If a robot's controller fails, an arm joint runs into its end stop. We want a part there that gives way once, swallows the energy and is then replaced.

Measure from the face of the stop block, which has an M8 thread 12 mm deep. The other link's pin first touches 56 mm out. A 6 mm buffer and its 3 mm cap take the outer end of that length; the cap will be made to suit your part and may reach 4 mm into it. The part lies midway in a channel 30 mm deep and must not jam there when crushed.

Within the speed and torque limits set for the arm, it has to absorb 680 J. The block and its bolts stand 40 kN at most. The place is dry, and on one joint it is reached through a small hatch. Six go into each robot, 1,800 a year.

Folding a thin steel tube gives a nearly even force over a long stroke, which is what 680 J under a 40 kN ceiling needs.

The tube is 47 mm long and 20 mm across, with a 16.5 mm bore. Its section is π/4 x (20² - 16.5²) = 100 mm². I estimate 27 kN while it folds, with a first peak of 36 kN. Over 27 mm that makes 730 J. The folds should grow to about 27 mm, inside the 30 mm channel. These figures are untested, so one of each lot is crushed.

Annealed mild steel folds without cracking. The tube is turned and drilled from bar in one piece with its M8 stud and a 3 mm floor. The push goes through the floor's face into the block, and the stud only holds the tube in place. Zinc plating protects it.

The model, in CadQuery:

```python
"""Crush tube."""

import cadquery as cq

BUFFER_D = 20
CRUSH_L, CRUSH_BORE, CRUSH_END, CRUSH_STUD, CRUSH_RELIEF = 47, 16.5, 3, 10, 2.5

stud = (
    cq.Workplane("XY", origin=(0, 0, -CRUSH_STUD))
    .circle(4)
    .extrude(CRUSH_STUD - CRUSH_RELIEF)
    .faces("<Z")
    .edges()
    .chamfer(0.9)
    .faces(">Z")
    .workplane()
    .circle(3.1)
    .extrude(CRUSH_RELIEF)
)

tube = (
    cq.Workplane("XY")
    .circle(BUFFER_D / 2)
    .extrude(CRUSH_L)
    .faces("<Z")
    .edges()
    .chamfer(0.4)
    .faces(">Z")
    .edges()
    .chamfer(0.2)
    .faces(">Z")
    .workplane()
    .circle(CRUSH_BORE / 2)
    .cutBlind(CRUSH_END - CRUSH_L)
)

result = tube.union(stud)
```
